- Sits between a wheel axle's shoulder and the fork plate that holds the axle; a further one per wheel goes under the axle nut as packing.
- Axle: 22.5 mm in diameter with two flats 16.45 apart. Its shoulder is only what the flats leave of that diameter.
- Fork plate: has a slot 16.8 mm wide, open at the bottom.
- Space for it along the axle: 2 mm.
- Next to it, 1.25 mm away, a hub cover turns. The cover's opening is 33 mm across, with a shaft seal behind it that mud should not reach.
- Clamped by an M16 nut; sees water and grit.
- 1,200 a year.

Against the slotted plate the bare shoulder would bear only on two slivers beside the slot, about 58 mm² in all. A washer 38 mm across touches more than 500 mm² beside the slot, but 2 mm of steel spreads the shoulder's load only about 2 mm outward, over some 135 mm². At a nut pull of 30 kN, about 95 N m on the M16, the plate then bears 220 MPa instead of 520. Structural steel S355 yields at 355, so the nut can be pulled that tight without the shoulder digging into the plate. The shoulder still presses on only 58 mm² of the washer, so it is the washer that takes any mark. The same 38 mm overlaps the cover's 33 mm opening by 2.5 mm all round and shields the seal from mud.

The hole follows the axle with about 0.3 mm of play: a 22.8 mm circle cut to 16.8 across the flats. The washer therefore can't turn and wear the face beside it.

I use 2 mm C45 plate, harder than plain structural steel under a shoulder. The outline is laser cut, tumbled to take off the burr, and zinc plated. The shape is the same from both sides, so it can't go on wrong.

CAD program (CadQuery, mm):

```python
"""Thrust washer."""

import cadquery as cq

SEAL_LEAD_D = 22.5
AXLE_SEAT_D = SEAL_LEAD_D
AXLE_FLATS = 16.5
AXLE_PLAY = 0.3
THRUST_D = 38
THRUST_T = 2


def axle_hole():
    return (
        cq.Workplane("XY")
        .circle((AXLE_SEAT_D + AXLE_PLAY) / 2)
        .extrude(THRUST_T)
        .intersect(
            cq.Workplane("XY")
            .rect(AXLE_FLATS + AXLE_PLAY, 2 * AXLE_SEAT_D)
            .extrude(THRUST_T)
        )
    )


washer = cq.Workplane("XY").circle(THRUST_D / 2).extrude(THRUST_T).cut(axle_hole())

result = washer
```
